Across the open back of a simulator's half-round screen, this member keeps the tops of two posts apart and joins them to the roof and to two rear stays. From the machine's middle, the posts' inner faces stand at ±1,721.1 mm, each with a 9 mm hole 20 mm below its top; roof ribs with M8 threads in their ends meet the front at ±575 mm at the same height, and the stays lie on top at ±607 mm, each with room for one M8 screw from above. The stays push or pull with about 200 N each as the platform moves, and three are needed a year.

With the posts' holes 20 mm below their tops, 40 × 40 slotted profile in 6063-T6 ends flush with the posts and meets all its neighbours with few operations. I saw it to 3,442.2 mm, the distance between the posts, and tap the core at both ends for M8, 26 mm deep. The cores then lie level with the posts' holes.

Two 9 mm cross holes at ±575 mm let screws pass from behind into the roof ribs. The stays need no holes, because their screws go into nuts in the upper slot, which can be shifted sideways to meet them. They also hold the tie 607 mm from the middle, so the longest free length is 2 × 607 = 1,214 mm and not the full width. A welded tube would need plugs and sleeves at all six joints.

CAD program (build123d, mm):

```python
"""Top tie."""

import math
from functools import cache
from build123d import *

X, Y, Z = Vector(1, 0, 0), Vector(0, 1, 0), Vector(0, 0, 1)
SIDES = (-1, 1)
PITCH = {3: 0.5, 4: 0.7, 5: 0.8, 6: 1, 8: 1.25, 10: 1.5, 12: 1.75, 16: 2}
CLEAR = {3: 3.4, 4: 4.5, 5: 5.5, 6: 6.6, 8: 9, 10: 11, 16: 17.5}
GRID = 40
PROFILE_CORNER = 3
CORE = 6.8
SLOT = 8
SLOT_LIP = 3.5
SLOT_WIDE = 20
SLOT_DEEP = 12.5
PROFILE_WALL = 2
CORE_THREAD = 26
TUBE = 30  # square tube of the screen frame
SCREEN_R = 1720
SCREEN_THICK = 1
TAPE = 0.1  # adhesive tape between sheet and rim
RIM_WIDE = 40
RIM_R = SCREEN_R + SCREEN_THICK + TAPE + RIM_WIDE / 2
ROOF_GAP = 560  # half the width of the opening over the cabin


def sin(a):
    return math.sin(math.radians(a))


def cos(a):
    return math.cos(math.radians(a))


def frame(origin, z=Z, x=None):
    return Location(Plane(origin=origin, x_dir=x, z_dir=z))


DRILLING = []  # a record of each hole as it is cut: place, direction and sizes


def sink_holes(points, way, section, **job):
    cutter = Solid.revolve(Face(Wire.make_polygon([(d / 2, 0, z) for d, z in section])), 360, Axis.Z)
    add([frame(p, Vector(way)) * cutter for p in points], mode=Mode.SUBTRACT)
    DRILLING.extend(dict(at=tuple(Vector(p)), along=tuple(Vector(way)), **job) for p in points)


def drilled(points, way, d, depth, countersink=0, reamed=False, blind=False):
    """Holes that enter at the points and run along way."""
    mouth = [(countersink, 0), (d, (countersink - d) / 2)] if countersink else [(d, 0)]
    sink_holes(points, way, [(0, 0), *mouth, (d, depth), (0, depth + 0.3 * d * blind)], d=d, depth=depth, countersink=countersink, reamed=reamed, blind=blind)


def tapped(points, way, d, depth, pitch=None, through=False, drill_to=None):
    """Threads at the major diameter; in a blind one the tap drill goes three pitches further."""
    pitch = pitch or PITCH[d]
    core = round(d - pitch + 0.01, 1)
    end = depth if through else drill_to or depth + 3 * pitch
    floor = [(0, depth)] if through else [(core, depth), (core, end), (0, end + 0.3 * core)]
    sink_holes(points, way, [(0, 0), (d, 0), (d, depth), *floor], d=core, depth=end, tap=d, pitch=pitch, tap_depth=depth, blind=not through)


def cells(n):
    return [GRID * (k - (n - 1) / 2) for k in range(n)]


@cache
def profile(wide, high):
    """Slotted profile of wide x high cells, across x."""
    half, under, floor = GRID / 2, GRID / 2 - SLOT_LIP, GRID / 2 - SLOT_DEEP
    shoulder = SLOT_WIDE / 2 + PROFILE_WALL
    slot = [(half + 1, SLOT / 2), (under, SLOT / 2), (under, SLOT_WIDE / 2), (shoulder, SLOT_WIDE / 2), (floor, floor - PROFILE_WALL)]
    void = [(half, half - PROFILE_WALL), (shoulder, half - PROFILE_WALL), *slot[3:]]
    with BuildSketch(Plane.YZ) as s:
        RectangleRounded(wide * GRID, high * GRID, PROFILE_CORNER)
        for y in cells(wide):
            for z in cells(high):
                with Locations((y, z)):
                    Circle(CORE / 2, mode=Mode.SUBTRACT)
                    for turn in range(0, 360, 90):
                        inner = abs(y + GRID * cos(turn)) < wide * half and abs(z + GRID * sin(turn)) < high * half
                        side = void if inner else slot
                        Polygon(*side, *[(u, -v) for u, v in side[::-1]], rotation=turn, align=None, mode=Mode.SUBTRACT)
        chamber = half - PROFILE_WALL - shoulder
        with GridLocations(wide * GRID - 2 * PROFILE_WALL - chamber, high * GRID - 2 * PROFILE_WALL - chamber, 2, 2):
            Rectangle(chamber, chamber, mode=Mode.SUBTRACT)
        if wide > 1 and high > 1:
            Rectangle(2 * SLOT_DEEP, 2 * SLOT_DEEP, mode=Mode.SUBTRACT)
    return s.sketch


ROOF_RIB_X = ROOF_GAP + TUBE / 2
long = 2 * RIM_R - GRID
wide = 1
high = 1
across = [(s * ROOF_RIB_X, 0) for s in SIDES]
upright = ()
ends = SIDES
cores = None

with BuildPart() as p:
    extrude(profile(wide, high), long / 2, both=True)
    if across:
        drilled([(x, -wide * GRID / 2, z) for x, z in across], Y, CLEAR[8], wide * GRID)
    if upright:
        drilled([(x, y, high * GRID / 2) for x, y in upright], -Z, CLEAR[8], high * GRID)
    for end in ends:
        tapped([(end * long / 2, y, z) for y, z in cores or [(y, z) for y in cells(wide) for z in cells(high)]], -end * X, 8, CORE_THREAD)

result = p.part
```
